Closing the front of a bench pump's aluminium case, this cap lets cooling air through along a shaft 68 mm above the bench, keeps out a 12.5 mm probe, and holds a snap-in rocker switch (cutout 22 × 19.2 mm in a 2 mm panel, reaching 21 mm back from its face, pressed with up to 10 N) that must sit below the crankcase, whose lowest boss reaches down to height 33.5. The two case shells end in one plane, 90 mm wide and from height 3 to 106, with inner faces at x = ±42.5 and heights 5.5 and 103, a seam at 36, and ports for 2.9 mm tapping screws at x = ±40, heights 19 and 89. The roof has a slot 47 mm wide, open to the front, which the cap must fill back to the crankcase, 10.5 mm behind that plane, level with the roof so that a foam gasket can press on it; 5,000 a year, wiped with ethanol.

The cap sits next to mains parts and combines a grille, a switch panel and a roof piece, so it is moulded in flame-retardant PC-ABS with walls of about 2 mm and 1 degree of draft on its main faces.

- **Grille:** seven louvres, 1.6 mm thick at 8.5 mm pitch, leave gaps of 6.9 mm over a 64 mm opening centred on the shaft. Two upright bars tie them.
- **Switch:** a pad of 34 × 30.5 mm stands out of the bowed face and gives the bezel a flat seat, centred at height 19.5.
- **Roof slot:** a tongue 46.8 mm wide and 10.2 mm long fills it and stops 0.3 mm short of the crankcase. Wings reach 3 mm under the roof on both sides and cover the joints from below.
- **Shells:** eight ribs reach 3 mm into them with 0.1 mm play and line up both halves.

CAD program (build123d, mm):

```python
"""Front cap. z = 0 is the plane in which the shells end, and z points out of the case; y is the height over the bench."""

from build123d import *

DRAFT = 1
PLAY = 0.3
SNUG = 0.1
WIDTH = 90
SHELL_L = 136
FLOOR = 3
TOP = 106
WALL = 2.5
CORNER = 2.5
HEIGHT, MIDDLE = TOP - FLOOR, (TOP + FLOOR) / 2
CAP_SCREW_X, CAP_SCREW_Z = 40, (19, 89)
ROOF_T = 3
SLOT_W = 47
CROWN, BOW_R, CAP_EDGE, CAP_SIDE, CAP_WALL, RECESS = 11.5, 150, 2, 3, 2, 2
PANEL_TOP, BROW = 35.5, 100.5
AXIS_Z, GRILLE_D, BAR_X, BAR_W = 68, 64, 16.5, 2
LOUVRES, LOUVRE_PITCH, LOUVRE_T = 7, 8.5, 1.6
CAP_SEAT, CAP_CBORE, CAP_HOLE = 3.5, 7, 3.6
PANEL_Z = 19.5
PAD = (34, 30.5)
PAD_TOP = 12.5
SWITCH_CUTOUT = (22, 19.2)
LOCATOR, LOCATOR_L, LOCATOR_X, LOCATOR_Z = (1.5, 4), 3, 31, (28, 50)  # ribs that reach into both shells
WING, WING_X = (5, 1.2), 24  # the tongue laps under the roof on both sides
HEAD_Y = -34.5
CASE_L = 46
UP = (Align.CENTER, Align.CENTER, Align.MIN)
DOWN = (Align.CENTER, Align.CENTER, Align.MAX)
CAP_SCREWS = [(side * CAP_SCREW_X, z) for z in CAP_SCREW_Z for side in (-1, 1)]


def downward(z):
    """A sketch plane at z that faces into the case; y stays, x is mirrored."""
    return Plane((0, 0, z), (-1, 0, 0), (0, 0, -1))


def shell_room(play=0):
    with BuildSketch() as room:
        with Locations((0, FLOOR + WALL + play)):
            RectangleRounded(WIDTH - 2 * (WALL + play), HEIGHT - WALL - ROOF_T - 2 * play, 1, align=(Align.CENTER, Align.MIN))
    return room.sketch


def bow(depth):
    """All that lies behind a cap's bowed face by more than depth."""
    return Solid.make_cylinder(BOW_R - depth, 2 * HEIGHT, Plane((0, MIDDLE - HEIGHT, CROWN - BOW_R), (0, 0, -1), (0, 1, 0)))


def locators():
    with BuildSketch() as ribs:
        with Locations([(side * (WIDTH / 2 - WALL), z) for side in (-1, 1) for z in LOCATOR_Z]):
            Rectangle(*LOCATOR, rotation=90)
        with Locations([(side * LOCATOR_X, z) for side in (-1, 1) for z in (FLOOR + WALL, TOP - ROOF_T)]):
            Rectangle(*LOCATOR)
    return ribs.sketch


def cap_room(seat):
    """The hollow behind a cap, which leaves an even wall under the grille, the panel and its flat seat."""
    with BuildSketch() as inside:
        with Locations((0, MIDDLE)):
            RectangleRounded(WIDTH - 2 * WALL, HEIGHT - 2 * WALL, 1)
        with Locations(CAP_SCREWS):
            Circle(CAP_CBORE / 2 + 1.5, mode=Mode.SUBTRACT)
    with BuildPart() as grille:
        extrude(inside.sketch, amount=CROWN, taper=DRAFT)
        add(bow(RECESS + CAP_WALL), mode=Mode.INTERSECT)
    with BuildPart() as room:
        with BuildSketch():
            add(inside.sketch)
            split(bisect_by=Plane.XZ.offset(CAP_WALL - PANEL_TOP))
        extrude(amount=min(seat, CROWN + 0.5) - CAP_WALL, taper=DRAFT)
        add(bow(CAP_WALL), mode=Mode.INTERSECT)
        with BuildSketch():
            with Locations((0, PANEL_Z)):
                RectangleRounded(PAD[0] - 2 * CAP_WALL, PAD[1] - 2 * CAP_WALL, 1)
        extrude(amount=seat - CAP_WALL, taper=DRAFT)
        add(grille.part)
        extrude(locators(), amount=CROWN, taper=-DRAFT / 2, mode=Mode.SUBTRACT)
    return room.part


def louvred_cap():
    """The cap's outside: a bowed plate with grooves between its louvres and a round grille."""
    louvres = [AXIS_Z + LOUVRE_PITCH * (k - (LOUVRES - 1) / 2) for k in range(LOUVRES)]
    with BuildPart() as wall:  # stands behind the grooves, open between the bars of the grille
        add(bow(RECESS))
        with BuildSketch(downward(CROWN)):
            with Locations((0, AXIS_Z)):
                Circle(GRILLE_D / 2)
                with GridLocations(2 * BAR_X, 0, 2, 1):
                    Rectangle(BAR_W, GRILLE_D, mode=Mode.SUBTRACT)
                with GridLocations(2 * BAR_X + 6, louvres[-1] - louvres[0] + 6, 2, 2):
                    Rectangle(6, 6, mode=Mode.SUBTRACT)
        extrude(amount=CROWN, taper=DRAFT, mode=Mode.SUBTRACT)
    with BuildPart() as grooves:
        with BuildSketch(downward(CROWN + 0.5)):
            with Locations((0, PANEL_TOP)):
                Rectangle(WIDTH + 10, BROW - PANEL_TOP, align=(Align.CENTER, Align.MIN))
            with Locations([(0, z) for z in louvres]):
                Rectangle(WIDTH + 20, LOUVRE_T, mode=Mode.SUBTRACT)
        extrude(amount=CROWN, taper=DRAFT)
        add(wall.part, mode=Mode.SUBTRACT)
    with BuildPart() as cap:
        with BuildSketch():
            with Locations((0, MIDDLE)):
                RectangleRounded(WIDTH, HEIGHT, CORNER)
        extrude(amount=CROWN + 1, taper=DRAFT)
        add(bow(0), mode=Mode.INTERSECT)
        fillet(cap.faces().sort_by(Axis.Z)[-1].edges(), CAP_EDGE)
        for side in (-1, 1):  # both upright edges are bevelled
            split(bisect_by=Plane((side * WIDTH / 2, 0, CAP_SIDE), z_dir=(side, 0, 1.2)), keep=Keep.BOTTOM)
        extrude(locators() & shell_room(SNUG), amount=LOCATOR_L, dir=(0, 0, -1), taper=3)
        add(grooves.part, mode=Mode.SUBTRACT)
        with Locations([(x, y, CAP_SEAT) for x, y in CAP_SCREWS]):
            Cone(CAP_CBORE / 2, CAP_CBORE / 2 + 0.1, 5, align=UP, mode=Mode.SUBTRACT)
            Hole(CAP_HOLE / 2, CAP_SEAT)
    return cap.part


wings = [(side * WING_X, TOP - ROOF_T - WING[1]) for side in (-1, 1)]
with BuildPart() as room:
    add(cap_room(PAD_TOP))
    with BuildSketch():  # the wings' roots
        with Locations(wings):
            Rectangle(WING[0], ROOF_T, align=(Align.CENTER, Align.MIN))
    extrude(amount=CROWN, taper=-DRAFT / 2, mode=Mode.SUBTRACT)
with BuildPart() as cap:
    add(louvred_cap())
    with BuildSketch(Plane.XY.offset(CROWN - 3)):  # the switch's pad
        with Locations((0, PANEL_Z)):
            RectangleRounded(*PAD, CORNER)
    extrude(amount=PAD_TOP - CROWN + 3, taper=DRAFT)
    add(room.part, mode=Mode.SUBTRACT)
    with BuildSketch(downward(0)):  # a tongue fills the slot back to the crankcase, and carries the gasket's front
        with Locations((0, TOP)):
            Rectangle(SLOT_W - 2 * SNUG, ROOF_T, align=(Align.CENTER, Align.MAX))
        with Locations((0, TOP - WALL)):
            Rectangle(2 * WING_X - WING[0], ROOF_T, align=(Align.CENTER, Align.MAX), mode=Mode.SUBTRACT)
        with Locations(wings):
            Rectangle(*WING, align=(Align.CENTER, Align.MIN))
    extrude(amount=SHELL_L / 2 + HEAD_Y - CASE_L / 2 - PLAY, taper=DRAFT / 2)
    with Locations((0, PANEL_Z, PAD_TOP)):
        Box(*SWITCH_CUTOUT, CAP_WALL, align=DOWN, mode=Mode.SUBTRACT)

result = cap.part
```
